- Surrounds one upright UV-C lamp, throws its light outward and helps to brace a tower.
- Datum: tube axis, base top face z = 0, +x outward.
- Top plate: underside at z = 1,217.
- End plugs: 76 mm discs centred at x = −0.5, with M4 threads at 145° and 215° from +x, at z = 4.5 and 1,211. The upper plug must be able to shift in height as it is pulled up.
- Lamp: axis x = 12, 19 mm across, ends 23 mm; its lower holder reaches z = 63. For a change it is pressed down until its pins end at z = 1,186, then tipped out forwards by hand.
- Neighbouring tubes are 84 mm away, centre to centre.
- Wiped with disinfectant, which must drain out below.
- Within reach of hands and round a mains-fed lamp, so it must be earthed: through its lower screws and plug to the base.
- 1,600 a year.

One piece can be both reflector and column if it starts as a closed tube and loses only its front. Stock 80 × 1.5 mm tube in 6063-T6 leaves 4 mm to the neighbours and takes a polish. A thin anodised layer then protects it from disinfectant. The layer also insulates, so the tube is masked and left bare, 8 mm across, round both lower screw holes: there the screws' heads earth it through the plug.

It is sawn to 1,216 mm, which leaves 0.5 mm at each end for the saw's scatter and, below, for liquid to run out. The window removes everything in front of x = 8, or 157° of the circumference. The lamp's axis lies 4 mm in front of that plane, so its forward half shines out directly.

The window runs from 70 to 1,189 mm up the tube. Its top edge is nearly 4 mm above the lowered pins, and whole collars remain at both ends for the plugs. Its long edges are broken 0.3 mm inside and out, because hands reach in. The lower screw holes are 4.5 mm; the upper are 5.5 mm, so that the plug can find its height.

CAD program (build123d, mm):

```python
"""Reflector tube. Its lower end is z = 0, 0.5 mm above the base's top face.

BASE_TOP, CARRIER_Z, TUBE_Z, LOWER_PLUG_Z and CROSS_ZS are heights above the floor, which is 60 mm below that face. The carrier is the top plate.
"""

from build123d import *

CLEAR = {3: 3.4, 4: 4.5, 5: 5.5, 6: 6.6, 8: 9}  # clearance holes
EDGE_BREAK = 0.3  # on cut edges that a hand meets
HEIGHT = 1400
BASE_TOP = 60
SEAT_DEPTH = 1.5
TOP_T = 12
TOP_Z = HEIGHT - TOP_T
HOUSING_H = 107
CARRIER_T = 4
CARRIER_TOP = TOP_Z - HOUSING_H
CARRIER_Z = CARRIER_TOP - CARRIER_T
TUBE_D = 80
TUBE_WALL = 1.5
TUBE_PLAY = 0.5  # at each end: for the saw's scatter, and to let liquid out below
TUBE_Z = BASE_TOP + TUBE_PLAY
TUBE_L = CARRIER_Z - TUBE_PLAY - TUBE_Z
WINDOW_FROM = 70
WINDOW_TO = TUBE_L - 27
WINDOW_W = 84
WINDOW_R = 22
WINDOW_X = 8  # the plane of its long edges
LOWER_PLUG_Z = BASE_TOP - SEAT_DEPTH
CROSS_ANGLES = [145, 215]
CROSS_AT = 6  # from the face that bears on base or carrier
CROSS_ZS = [LOWER_PLUG_Z + CROSS_AT, CARRIER_Z - CROSS_AT]
CROSS_FLOAT = 5.5  # the upper plug finds its height in these holes as the carrier's screws draw it up
TUBE_HOLES = [(CROSS_ZS[0] - TUBE_Z, CLEAR[4]), (CROSS_ZS[1] - TUBE_Z, CROSS_FLOAT)]


def cross_places(r, z):
    """Where the cross screws go in, with +z out of the tube."""
    return [Rot(0, 0, a) * Pos(r, 0, z) * Rot(0, 90, 0) for a in CROSS_ANGLES]


with BuildPart() as tube:
    with BuildSketch():
        Circle(TUBE_D / 2)
        Circle(TUBE_D / 2 - TUBE_WALL, mode=Mode.SUBTRACT)
    extrude(amount=TUBE_L)
    with BuildSketch(Plane.YZ.offset(WINDOW_X)):
        with Locations((0, (WINDOW_FROM + WINDOW_TO) / 2)):
            RectangleRounded(WINDOW_W, WINDOW_TO - WINDOW_FROM, WINDOW_R)
    extrude(amount=TUBE_D / 2, mode=Mode.SUBTRACT)
    window = tube.edges().filter_by_position(Axis.Z, WINDOW_FROM - 1, WINDOW_TO + 1)
    chamfer([e for e in window if e.length > WINDOW_R / 2], EDGE_BREAK)  # outside and inside: hands reach in to change the lamp
    for z, d in TUBE_HOLES:
        with Locations(*cross_places(TUBE_D / 2, z)):
            Hole(d / 2, TUBE_D / 4)

result = tube.part
```
